The nut turns with a motor's hollow rotor and drives a greased stainless screw, 3/8-40 Acme (9.525 mm across, 0.635 mm lead), that slides through it.

It sits in a brass tube 39 mm long with a 10.2 mm bore. The tube may be recessed to suit the nut within 15 mm either side of its middle, and pierced within 9 mm. Rotor cores slide over the tube there, so nothing may stand out beyond its 17.5 mm outside diameter. Its ends are 15 mm journals for two bearings, the nearer of which starts 10.5 mm from the middle.

The nut pushes 500 N at 450 rpm for a quarter of the time, bears 890 N at rest and must survive a stall of 1,440 N. Friction has to stay near 0.1, because the motor has only 0.4 N m. About 11 W arise in the thread while it moves, and the brass is their way out; expect 84 °C. It must never turn or creep in the tube. 1,000 a year.

Low friction points to plastic, and 84 °C to PPS. I mould PPS-GF40 straight into the tube, so there is no fit to come loose. Shrinkage of about 0.3% can lift the body off the brass by up to 0.003 x 5.8 = 0.017 mm. Even full of air, that gap adds only 0.6 K/W, or 7 K at 11 W, which PPS bears.

The body is 11.6 across and 26 long. That leaves about 1 mm of plastic round the screw, a short way to the brass, and gives the thread 41 turns. At 500 N they carry 1.5 MPa, at 890 N 2.6.

Four lugs, 5 x 10, fill slots in the tube's wall and take both torque and thrust. Their ends are round, so in a stall they see 1,440/178 = 8 MPa in shear. Their heads widen toward the outside into countersinks, so shrinkage draws them tight. They end flush with the 17.5 diameter.

A threaded core of this fine pitch would have to be unscrewed from every shot. The bore is moulded plain, then drilled and tapped true to the tube's journals. Glass is hard on the screw if the grease fails, so wear needs a test.

CAD program (CadQuery, mm):

```python
"""Drive nut. Moulded into the rotor tube, and keyed by its slots."""

import cadquery as cq

SEAT_D = 17.5
NUT_D, NUT_L, NUT_SLOT_W, NUT_SLOT_L, NUT_SLOT_SINK = 11.6, 26, 5, 10, 1.4  # thin and long, so that the thread's heat reaches the brass: 2.4 K/W
SCREW_D = 9.525


def nut_slots():
    """The four countersunk slots that key the nut, about the tube's middle. As the nut shrinks it draws its lugs' heads tight into the countersinks."""
    sink = (
        cq.Workplane("YZ")
        .workplane(offset=SEAT_D / 2 - NUT_SLOT_SINK)
        .slot2D(NUT_SLOT_L, NUT_SLOT_W, 90)
        .workplane(offset=2 * NUT_SLOT_SINK)
        .slot2D(NUT_SLOT_L + 4 * NUT_SLOT_SINK, NUT_SLOT_W + 4 * NUT_SLOT_SINK, 90)
        .loft(ruled=True)
    )
    slot = cq.Workplane("YZ").slot2D(NUT_SLOT_L, NUT_SLOT_W, 90).extrude(SEAT_D / 2).union(sink)
    slots = slot
    for k in range(1, 4):
        slots = slots.union(slot.rotate((0, 0, 0), (0, 0, 1), 90 * k))
    return slots


slots = nut_slots()
nut = (
    slots.intersect(cq.Workplane("XY").cylinder(NUT_L, SEAT_D / 2))
    .union(cq.Workplane("XY").cylinder(NUT_L, NUT_D / 2))
    .cut(cq.Workplane("XY").cylinder(NUT_L, SCREW_D / 2))  # its 3/8-40 Acme thread is tapped, not moulded on a threaded core
)

result = nut
```
